On a tow fish, this strip holds one side of a 5 mm thick fin against a steel tube 73 mm in diameter; a matching strip with the nuts holds the other side. Four M4 socket-head bolts clamp the fin, 50.5 mm from the tube's axis and 16 and 89 mm either side of the strip's middle. Three M4 socket screws with 8 mm washers pull the strip down onto the tube. They are parallel to the fin, 10.5 mm from its mid-plane, at the middle and 74 mm either side, with 500 N each. The fin's side load reaches 150 N, about 125 mm from the axis. It works in sea water, 120 a year.

The strip has to match a round tube and a flat fin, so it is milled from acetal bar with a 36.5 mm radius underneath and a flat inner face. Plastic also keeps the fin's fixings from rubbing the tube's coating.

The top lies 57.5 mm from the tube's axis, 7 mm above the fin bolts. Flank and round ends lean out by 22°, which widens the foot against the fin's side load and smooths the flow.

The bolt heads sit in 7.5 mm counterbores, with 2.5 mm of acetal between head and fin. The three hold-down screws have 8.3 mm counterbores for their washers, and about 5.5 mm of acetal is left above the tube. Under a washer, 500 N on 34 mm² is 14.5 MPa. Acetal creeps slowly at that, so a disc spring belongs under each head.

The part in CadQuery (millimetres):

```python
"""Root strip."""

import cadquery as cq

HULL_D = 73
HULL_R = HULL_D / 2
CLEAR = {2.5: 2.7, 3: 3.4, 4: 4.5, 6: 6.6}  # clearance holes
HEAD_BORE = {4: 7.5, 6: 11}
FIN_T = 5
STRIP_RUN = 200
STRIP_TOP, STRIP_TOP_R, STRIP_LEAN, STRIP_T = 57.5, 7.5, 22, 15
FIN_BOLT_XS, FIN_BOLT_Z = (-89, -16, 16, 89), 50.5
STRIP_SCREW_XS, STRIP_SCREW_Y = (-74, 0, 74), 10.5
FIN_BOLT_SEAT, STRIP_SCREW_SEAT = 5, 40.5
STRIP_WASHER = (4.3, 8, 0.5)
STRIP_BORE = STRIP_WASHER[1] + 0.3


def strip_with(pocket):
    """A strip for the +y side of an upright fin; turned end for end it fits the other side."""
    side = cq.Workplane("XY", origin=(0, FIN_T / 2, 0)).box(
        2 * STRIP_RUN, STRIP_T, 2 * STRIP_TOP + 2, centered=(True, False, True)
    )
    hull = cq.Workplane("YZ").circle(HULL_R).extrude(STRIP_RUN, both=True)
    return (
        cq.Workplane("XY", origin=(0, 0, STRIP_TOP))
        .slot2D(STRIP_RUN + 2 * STRIP_TOP_R, 2 * STRIP_TOP_R)
        .extrude(-(STRIP_TOP - HULL_R + 6), taper=-STRIP_LEAN)
        .intersect(side)
        .cut(hull)
        .copyWorkplane(cq.Workplane("XY", origin=(0, 0, STRIP_TOP)))
        .pushPoints([(x, STRIP_SCREW_Y) for x in STRIP_SCREW_XS])
        .cboreHole(CLEAR[4], STRIP_BORE, STRIP_TOP - STRIP_SCREW_SEAT)
        .copyWorkplane(cq.Workplane("ZX", origin=(0, FIN_BOLT_SEAT + STRIP_T, 0)))
        .pushPoints([(FIN_BOLT_Z, x) for x in FIN_BOLT_XS])
        .cboreHole(CLEAR[4], pocket, STRIP_T)
    )


result = strip_with(HEAD_BORE[4])
```
